Needed 150 times a year, this nut clamps a spindle's bearings through a tube and must stay exactly where it is set at speeds up to 3,000 rpm. It runs on an M90x3 shaft thread whose full form starts 2 mm behind the tube's end face; that face is 106 mm outside with a 90.05 mm bore, and a gear hub begins 34 mm behind it. A stationary sleeve bored 106.8 mm ends 1 mm in front of the nut, the nut on its shaft must pass a 126 mm opening, and the fitter uses a hook spanner with a 10 mm nose from the side or rear.

A thrust face out of square would bend the shaft, so thread and face are turned in one chucking, from 42CrMo4. The nut is 120 mm across and 30 mm long, which leaves 4 mm to the hub. Its face is 111 mm, wider than the tube, and a bevel runs from there to the rim.

Eight slots, 10 mm wide and 8 mm deep, take the spanner. They are open to the rear, where the last 12 mm are cut through to the thread, and evenly spaced for balance.

Thread friction alone may not hold the setting. Four holes start in the rear face at 30 degrees to the axis and run down to the shaft thread. Each is tapped M6 for 10 mm and continues at 5 mm for a soft pad. At this angle a pad presses square on a thread flank, and its reaction pushes the nut rearward, as the clamping force already does. Locking therefore takes up no new play.

The model, in build123d:

```python
"""Locknut."""

from build123d import *

EDGE = 0.5
NUT_THREAD = 90
NUT_D, NUT_H, NUT_FACE_D, NUT_BEVEL_H, NUT_CHAMFER = 120, 30, 111, 7, 1.5
SLOTS, SLOT_W, SLOT_L, SLOT_DEPTH, NOTCH_H = 8, 10, 22, 8, 12
LOCKS, LOCK_CIRCLE, LOCK_TILT = 4, 107, 30
LOCK_THREAD = 6
LOCK_CORE = 5
LOCK_TAPPED = 10
LOCK_DRILLED = 25
UP = (Align.CENTER, Align.CENTER, Align.MIN)
DOWN = (Align.CENTER, Align.CENTER, Align.MAX)
LOCK_PLACES = [
    Rot(Z=180 / SLOTS + 360 / LOCKS * k) * Pos(LOCK_CIRCLE / 2, 0, NUT_H) * Rot(Y=LOCK_TILT) for k in range(LOCKS)
]

with BuildPart() as pocket:
    Cylinder(SLOT_W / 2, SLOT_L, align=UP)
    Sphere(SLOT_W / 2)
    with BuildSketch(Plane.YZ):
        Rectangle(SLOT_W, SLOT_L, align=(Align.CENTER, Align.MIN))
        Circle(SLOT_W / 2)
    extrude(amount=SLOT_DEPTH)
with BuildPart() as nut:
    rim, bore = NUT_D / 2, NUT_THREAD / 2
    with BuildSketch(Plane.XZ):
        Polygon((bore, EDGE), (bore + EDGE, 0), (NUT_FACE_D / 2, 0), (rim, NUT_BEVEL_H), (rim, NUT_H - NUT_CHAMFER),
                (rim - NUT_CHAMFER, NUT_H), (bore + EDGE, NUT_H), (bore, NUT_H - EDGE), align=None)
    revolve()
    # round-ended spanner slots, notched through to the thread at the top
    with Locations((0, 0, NUT_H - SLOT_L + SLOT_W / 2)), PolarLocations(rim - SLOT_DEPTH + SLOT_W / 2, SLOTS):
        add(pocket.part, mode=Mode.SUBTRACT)
    with BuildSketch(Plane.XY.offset(NUT_H)), PolarLocations((rim + bore) / 2, SLOTS):
        Rectangle(NUT_D - NUT_THREAD, SLOT_W)
    extrude(amount=-NOTCH_H, mode=Mode.SUBTRACT)
    # slanted holes for the locking screws and their pads
    with Locations(LOCK_PLACES):
        Cylinder(LOCK_THREAD / 2, 2 * LOCK_TAPPED, mode=Mode.SUBTRACT)
        Cylinder(LOCK_CORE / 2, LOCK_DRILLED, align=DOWN, mode=Mode.SUBTRACT)

result = nut.part
```
